Design the hood of a pool-floor robot. It closes the chassis and carries both handles. Datum: floor, robot's middle; x travel, y across, z up; mm.

- Chassis: rim 320 x 301 inside, trimmed to your underside; screw lugs at (±119, ±168), tops at z 125.
- Side panels: your lower edge is an arch, z 115.5 at the middle, radius 150, then 20° slopes to z 54.
- Brushes: 88 across, 308 long, axes at x ±173, z 44; leave open.
- Tracks: round the same axes, 80 high there, from y ±164 to ±191; leave their ends open too. The one at +y rises to z 141 at the middle, under a keeper of the chassis that reaches z 145; clear both.
- Oval cover, 144 x 200 (long across), seated at z 200, screws at (±52, 0), over an 80 mm duct hole.
- Foam float under the dome, top at z 197: its buoyancy keeps it on four 6 mm pins of yours, at (±66, 10) and (±42, 70), down to z 176.
- Handles: bosses at (±90, ±139), z 162; 17 mm posts at (±137, ±90), z 128; screwed from inside.
- Cable clamp, 14 long, 33 wide, 18 high (24 at its front flange), at (7, 60, 185): pulls 100 N toward +y, 31° upward. Two V-blocks on the motor box hold it from below. Its cable, 14 across in its guard, leaves through the cover's seat.

One handle lifts 170 N at x 166. Sun, chlorine; 20,000 a year.

The hood stands in sun and chlorine and has a deep, doubly curved form with many seats. At 20,000 a year that means injection moulding, in ASA for its weather resistance.

The skin is 3.2 mm thick, and so are the floors of the wells. Chassis screws, handle bosses and posts all sit in wells sunk from above, so each handle lands on a floor and is screwed from beneath. The post wells are 17.3 mm across, which leaves a 17 mm post little room to rock. Lifted by one handle, the two near chassis screws carry 170 x 285 / 238 = 204 N, or 102 N each. The handle's two post screws carry most, since it levers about its bosses: 170 x 76 / 47 = 275 N, or 137 N each.

A lip at least 1.2 mm thick hangs 6 mm down inside the chassis's rim with 0.3 mm of play. It places the hood and hinders water at the joint, but doesn't seal it; the pump's suction draws the rim against the lip.

Two V-shaped ribs beside the cable catch the clamp, so each takes about 50 N of the pull. Windows at both ends leave the brushes open.

The part in CadQuery (millimetres):

```python
"""Shell."""

import math
import cadquery as cq

DRAFT, LONG_DRAFT = 1.0, 0.6  # degrees; the smaller one is for screw pilots, pins and V-blocks
ROOT_R = 0.8  # the fillet outside, between flank and brim; under the cover's seat it is half the wall
PILOT = 3.4
CLEAR = 4.6
WALL = 3.2
COVE = 1  # how far the cove under the dome's crease reaches to each side
CROWN_Z, CROWN_RX, CROWN_RY = 219.5, 205, 475  # height and radii of the dome
SKIRT_Y, NOSE_X, HEM_Z = 206, 208, 12
SHELL_ROWS = [  # a quarter of the shell, rib by rib from the end round to the side
    # crease x, y | flank: lead, scoop, belly, its z | foot x, y, z | brim z, shoulder z | skirt x, y, z
    (103, 0, 0.10, 19, 0.62, 152, 167, 0, 104, 106, 94, NOSE_X, 0, 64),
    (102, 27, 0.10, 19, 0.62, 152, 167, 45, 104, 105, 93, NOSE_X, 55, 64),
    (96, 55, 0.10, 19, 0.62, 153, 165, 90, 104, 102, 90, NOSE_X, 110, 62),
    (84, 83, 0.11, 17, 0.62, 156, 163, 128, 105, 98, 85, NOSE_X, 158, 60),
    (71, 108, 0.14, 12, 0.64, 159, 158, 158, 106, 96, 81, NOSE_X, 188, 57),
    (65, 128, 0.22, 6, 0.68, 160, 150, 177, 108, 97, 76, 207, 201, 56),
    (62, 145, 0.32, 1, 0.73, 160, 139, 188, 111, 101, 86, 203, SKIRT_Y, 60),
    (56, 154, 0.40, 0, 0.78, 162, 126, 194, 115, 108, 98, 184, SKIRT_Y, 70),
    (47, 159, 0.46, 0, 0.83, 167, 106, 197, 121, 117, 112, 140, SKIRT_Y, 90),
    (36, 161, 0.50, 0, 0.86, 173, 80, 199, 128, 125, 122, 96, SKIRT_Y, 106),
    (24, 163, 0.52, 0, 0.88, 178, 54, 200, 135, 132, 129, 60, SKIRT_Y, 118),
    (12, 163, 0.53, 0, 0.89, 181, 27, 200, 140, 137, 134, 29, SKIRT_Y, 124),
    (0, 163, 0.53, 0, 0.89, 182, 0, 200, 142, 139, 136, 0, SKIRT_Y, 126),
]
ARCH_Z, ARCH_R, ARCH_SLOPE, ARCH_END_Z = 115.5, 150, 20, 54  # the seam between shell and side panel
BRIM_X, EAR_Y = 181, 195  # the windows over the brushes
SEAT_Z, SEAT_HOLE = 200, 80  # under the cover
SHELL_SCREW, LUG_Z = (119, 168), 125
LIP_H = 6
LIP_T = 1.2
LIP_PLAY = 0.3
TRIM_PINS, TRIM_PIN_D, TRIM_PIN_Z = [(s * x, y) for x, y in ((66, 10), (42, 70)) for s in (1, -1)], 6, 176
COVER_A = 72
COVER_B = 100
COVER_Z = 221
COVER_SCREW_X = 52
GATE_POCKET = 1  # in the shell's seat, under the cover's gate
HANDLE_Z = 212.5
BOOT_SCREW, BOOT_Z = (90, 139), 162
POST, POST_D, POST_Z = (137, 90), 18.5, 128
WELL_Y = 150
SHELF_X = 163
SHELF_Z = 94
ENTRY_AT = (0, 96, 207)
ENTRY_WAY = (-0.16, 0.84, 0.52)
GUARD_L = 28
CLAMP_W = 14
CLAMP_H = 9
SLOT_W = 15.2
VEE_X, VEE_PLAY = 10.8, 0.4  # the V-blocks that shut the clamp in
ENTRY = cq.Vector(*ENTRY_WAY).normalized()
GUARD_FOOT = cq.Vector(*ENTRY_AT) - ENTRY * (GUARD_L + 8)
SLOT = cq.Plane(  # its y lies under the cable
    cq.Vector(ENTRY_AT[0], ENTRY_AT[1], 0), cq.Vector(ENTRY.y, -ENTRY.x, 0), cq.Vector(0, 0, 1)
)
CLAMP_AT = GUARD_FOOT - ENTRY * (CLAMP_W / 2)


def tan(degrees):
    return math.tan(math.radians(degrees))


def polar(radius, degrees):
    return radius * math.cos(math.radians(degrees)), radius * math.sin(math.radians(degrees))


def corners(x, y):
    return [(x, y), (x, -y), (-x, y), (-x, -y)]


def cones(spots, d, z0, z1, draft=DRAFT):
    """Round bosses or cored holes, d across at z0 and narrowing by the draft toward z1."""
    high = abs(z1 - z0)
    way = cq.Vector(0, 0, 1 if z1 > z0 else -1)
    if not draft:
        return [cq.Solid.makeCylinder(d / 2, high, cq.Vector(x, y, z0), way) for x, y in spots]
    return [cq.Solid.makeCone(d / 2, d / 2 - high * tan(draft), high, cq.Vector(x, y, z0), way) for x, y in spots]


def pilots(spots, d, mouth, floor):
    """Cored holes for thread-forming screws, d across at half their depth."""
    return cones(spots, d + abs(floor - mouth) * tan(LONG_DRAFT), mouth, floor, LONG_DRAFT)


def rounded_rect(w, l, r, centre, on=cq.Plane.XY()):
    """A level outline with corner radius r; its centre is given in the plane's coordinates."""
    plane = cq.Plane(on.toWorldCoords(centre), on.xDir, on.zDir)
    wire = cq.Workplane(plane).rect(w, l).val()
    return wire.fillet2D(r, wire.Vertices())


def slab(w, l, r, z0, z1, draft=DRAFT, at=(0, 0), on=cq.Plane.XY()):
    """A block with corner radius r, w by l at z0 and narrowing by the draft toward z1."""
    def outline(z, less):
        return rounded_rect(w - 2 * less, l - 2 * less, r - less, (*at, z), on)

    return cq.Solid.makeLoft([outline(z0, 0), outline(z1, abs(z1 - z0) * tan(draft))], True)


def oval(a, b, z0, z1, draft=DRAFT):
    less = abs(z1 - z0) * tan(draft)
    outlines = [cq.Workplane("XY", origin=(0, 0, z)).ellipse(a - k, b - k).val() for z, k in ((z0, 0), (z1, less))]
    return cq.Solid.makeLoft(outlines, True)


def blend(*outlines):
    """Straight walls from one polygon of (x, y, z) to the next."""
    return cq.Solid.makeLoft([cq.Wire.makePolygon(points, close=True) for points in outlines], True)


def crown(x, y):
    return CROWN_Z - x * x / (2 * CROWN_RX) - y * y / (2 * CROWN_RY)


def shell_rib(cx, cy, lead, scoop, belly, belly_z, fx, fy, fz, brim_z, shoulder_z, sx, sy, sz):
    """One rib of the shell, in four bands: dome, flank, brim and skirt."""
    def curve(a, b, c, d):
        return [a * (1 - t) ** 3 + b * (3 * t * (1 - t) ** 2) + c * (3 * t * t * (1 - t)) + d * t**3 for t in (k / 6 for k in range(7))]

    def between(a, b, share, z):
        return cq.Vector(a.x + (b.x - a.x) * share, a.y + (b.y - a.y) * share, z)

    def skirt(z):
        spread = 1 + (sz - z) * tan(DRAFT) / SKIRT_Y
        return cq.Vector(sx * spread, sy * spread, z)

    crease, foot = cq.Vector(cx, cy, crown(cx, cy)), cq.Vector(fx, fy, fz)
    first = math.sqrt(2 * WALL / (CROWN_Z - crease.z))  # the dome starts on a level ring under the cover
    dome = [cq.Vector(cx * f, cy * f, crown(cx * f, cy * f)) for f in (first + (1 - first) * k / 3 for k in range(4))]
    fall = lead * (cx * (fx - cx) / CROWN_RX + cy * (fy - cy) / CROWN_RY) + scoop
    flank = curve(crease, between(crease, foot, lead, crease.z - fall), between(crease, foot, belly, belly_z), foot)
    brim = curve(foot, between(foot, skirt(sz), 0.55, brim_z), skirt(shoulder_z), skirt(sz))
    return dome + flank[1:] + brim[1:] + [skirt(HEM_Z)]


def shell_body(depth=0.0):
    """The shell's outer form as a solid, or what lies deeper than depth under it."""
    def mirrored(row, columns):
        return [-v if k in columns else v for k, v in enumerate(row)]

    half = [mirrored(row, (1, 7, 12)) for row in SHELL_ROWS[:0:-1]] + SHELL_ROWS
    rows = half + [mirrored(row, (0, 6, 11)) for row in half[-2:0:-1]]
    count = len(rows)
    ribs = [shell_rib(*((a + 4 * b + c) / 6 for a, b, c in zip(rows[k - 1], rows[k], rows[(k + 1) % count]))) for k in range(count)]
    last = len(ribs[0]) - 1

    def sunk(k, i):
        round_way = ribs[(k + 1) % count][i] - ribs[k - 1][i]
        normals = [(ribs[k][j + 1] - ribs[k][j]).cross(round_way).normalized() for j in (max(i - 1, 0), min(i, last - 1))]
        mean = (normals[0] + normals[1]).normalized()
        point = ribs[k][i] - mean * (depth / mean.dot(normals[0]))
        return cq.Vector(point.x, point.y, ribs[k][i].z - depth) if i in (0, last) else point

    def ring(i, before=0.0, after=0.0):  # through point i of every rib, moved so far toward the point before it and the one after it
        def place(k):
            at = sunk(k, i)
            return sum(((sunk(k, j) - at).normalized() * far for j, far in ((i - 1, before), (i + 1, after)) if far), at)

        points = [place(k % count) for k in range(count + 1)]
        ways = [cq.Vector((points[k + 1].x - points[k - 1 if k else -2].x) / 2, 0, 0) for k in (0, count // 2)]
        steps = list(range(count // 2 + 1))
        return cq.Wire.assembleEdges([
            cq.Edge.makeSpline(points[: count // 2 + 1], tangents=ways, parameters=steps, scale=False),
            cq.Edge.makeSpline(points[count // 2 :], tangents=ways[::-1], parameters=steps, scale=False),
        ])

    rings = [ring(i) for i in range(last + 1)]
    bands = [rings[a : b + 1] for a, b in ((0, 3), (3, 9), (9, 15), (15, last))]
    if depth:  # inside, the dome's crease is coved
        cove = [ring(3, COVE, 0), ring(3, COVE / 4, COVE / 4), ring(3, 0, COVE)]
        bands[:2] = rings[:3] + cove[:1], cove, cove[-1:] + rings[4:10]
    walls = [face for band in bands for face in cq.Solid.makeLoft(band).Faces() if face.geomType() != "PLANE"]
    ends = [cq.Face.makeFromWires(rings[0]), cq.Face.makeFromWires(rings[-1])]
    body = cq.Solid.makeSolid(cq.Shell.makeShell([ends[0], *walls, ends[1]])).fix()
    if depth:
        return body
    middles = [cq.Vertex.makeVertex(*edge.positionAt(0.5).toTuple()) for edge in rings[9].Edges()]
    return body.fillet(ROOT_R, [min(body.Edges(), key=lambda e: e.distance(middle)) for middle in middles])  # outside, the brim's


def arch():
    """All that lies under the seam, from side to side."""
    reach = NOSE_X + 40
    bend_x, bend_z = polar(ARCH_R, 90 - ARCH_SLOPE)
    bend_z += ARCH_Z - ARCH_R
    end_x = bend_x + (bend_z - ARCH_END_Z) / tan(ARCH_SLOPE)
    return (
        cq.Workplane("XZ")
        .moveTo(-bend_x, bend_z)
        .threePointArc((0, ARCH_Z), (bend_x, bend_z))
        .lineTo(end_x, ARCH_END_Z)
        .lineTo(reach, ARCH_END_Z)
        .lineTo(reach, 0)
        .lineTo(-reach, 0)
        .lineTo(-reach, ARCH_END_Z)
        .lineTo(-end_x, ARCH_END_Z)
        .close()
        .extrude(SKIRT_Y + 20, both=True)
        .val()
    )


def brush_windows(narrower=1.5):
    """The openings over both brushes; they are narrower at the bottom, since the cavity's steel forms them."""
    def outline(z, more):
        return rounded_rect(80 + 2 * more, 2 * (EAR_Y + more), 22, (BRIM_X + 40, 0, z))

    window = cq.Solid.makeLoft([outline(ARCH_END_Z - 10, 1 - narrower), outline(ARCH_Z, 1)], True)
    return [window, window.rotate(cq.Vector(0, 0, 0), cq.Vector(0, 0, 1), 180)]


def shell_pockets():
    """What is sunk into the shell from above: the cover's seat, the cable's way out, and the wells for screws, posts and handle bosses."""
    return [
        slab(4, 8, 1, SEAT_Z + 1, SEAT_Z - GATE_POCKET, at=(COVER_A - 1.8, 0)),  # room for the vestige of the cover's gate
        oval(COVER_A + 0.3, COVER_B + 0.3, SEAT_Z, COVER_Z, -DRAFT),
        slab(SLOT_W + 1, 26, 7.4, SEAT_Z, COVER_Z, -DRAFT, on=SLOT),
        *cones(corners(*SHELL_SCREW), 10.5, LUG_Z + WALL, COVER_Z, -DRAFT),
        *cones(corners(*POST), POST_D - 1.2, POST_Z, HANDLE_Z, -DRAFT),
        *cones(corners(*BOOT_SCREW), 9, BOOT_Z, SEAT_Z, -DRAFT),
    ]


def shell_holes():
    """The holes through the floors of these pockets. The cable's slot opens into the middle hole, which the plug passes."""
    return [
        slab(SLOT_W, 72, 7.4, SEAT_Z - WALL - 1, COVER_Z, -DRAFT, at=(0, -34), on=SLOT),
        *cones([(0, 0)], SEAT_HOLE, SEAT_Z - WALL - 1, SEAT_Z + 1, -DRAFT),
        *pilots([(-COVER_SCREW_X, 0), (COVER_SCREW_X, 0)], PILOT, SEAT_Z + 1, SEAT_Z - 13),
        *cones(TRIM_PINS, TRIM_PIN_D - 3, SEAT_Z + 1, SEAT_Z - 12),
        *cones(corners(*SHELL_SCREW), CLEAR, LUG_Z - 0.5, LUG_Z + WALL + 1, 0),
        *cones(corners(*POST), CLEAR, POST_Z - WALL - 0.5, POST_Z + 1, 0),
        *cones(corners(*BOOT_SCREW), CLEAR, BOOT_Z - WALL - 0.5, BOOT_Z + 1, 0),
    ]


def clamp_point(along, up):
    """A point beside the cable's clamp, so far along the cable and square to it, as y and z of the slot's plane."""
    centre, run = SLOT.toLocalCoords(CLAMP_AT), math.hypot(ENTRY.x, ENTRY.y)
    return centre.y + along * run - up * ENTRY.z, centre.z + along * ENTRY.z + up * run


def vee_blocks(outline, root_z):
    """A rib with that outline on each side of the cable, thickest at root_z."""
    def flank(x, way):
        return [SLOT.toWorldCoords((x + way * (1.6 - abs(z - root_z) * tan(LONG_DRAFT)), y, z)) for y, z in outline]

    return [blend(flank(x, -1), flank(x, 1)) for x in (VEE_X, -VEE_X)]


def clamp_stops():
    """The upper V-blocks, which take the cable's pull from its clamp and keep this from turning."""
    front, top, root = CLAMP_W / 2 + VEE_PLAY, CLAMP_H + VEE_PLAY, SEAT_Z - 2
    toe, apex, heel = clamp_point(front, -CLAMP_H), clamp_point(front, top), clamp_point(1 - CLAMP_W / 2, top)
    return vee_blocks([(toe[0] + 4, toe[1]), toe, apex, heel, (heel[0] - 0.3, root), (apex[0] + 26, root)], root)


def rim_lip():
    """Laps the inside of the chassis's rim all round, and the suction draws the rim against it."""
    w, l, foot = 2 * (SHELF_X - WALL - LIP_PLAY), 2 * (WELL_Y + 0.4 - LIP_PLAY), SHELF_Z + WALL + 1
    ring = slab(w, l, 4, foot, SEAT_Z, -0.5).cut(slab(w - 2 * LIP_T, l - 2 * LIP_T, 4, foot, SEAT_Z, 0.5))
    return ring.cut(shell_body(WALL).moved(cq.Location(cq.Vector(0, 0, -LIP_H))))


def shell_room():
    """The room under the shell, between the undersides of its pockets."""
    roof_edge = cq.selectors.BoxSelector(  # where the seat's wall meets the dome
        (-COVER_A - 10, -COVER_B - 10, SEAT_Z), (COVER_A + 10, COVER_B + 10, COVER_Z), boundingbox=True
    )
    room = (
        cq.Workplane(obj=shell_body(WALL))
        .cut(oval(COVER_A + WALL, COVER_B + WALL, SEAT_Z - WALL, COVER_Z, -DRAFT))
        .edges(roof_edge)
        .fillet(WALL / 2)
        .val()
    )
    for tools in (
        cones([(-COVER_SCREW_X, 0), (COVER_SCREW_X, 0)], 8.6, SEAT_Z, SEAT_Z - 15),
        [slab(23, 32, 11, SEAT_Z - WALL, COVER_Z, -DRAFT, on=SLOT)],
        clamp_stops(),
        [rim_lip()],
        cones(TRIM_PINS, TRIM_PIN_D, SEAT_Z - WALL, TRIM_PIN_Z, LONG_DRAFT),
        cones(corners(*SHELL_SCREW), 15, LUG_Z, COVER_Z, -DRAFT),
        cones(corners(*POST), POST_D + 3.4, POST_Z - WALL, HANDLE_Z, -DRAFT),
        cones(corners(*BOOT_SCREW), 13.6, BOOT_Z - WALL, SEAT_Z, -DRAFT),
    ):
        room = room.cut(*tools).clean()
    return room


shell = shell_body()
for tools in (shell_pockets(), [shell_room()], shell_holes(), [arch()], brush_windows()):
    shell = shell.cut(*tools).clean()

result = cq.Workplane(obj=shell)
```
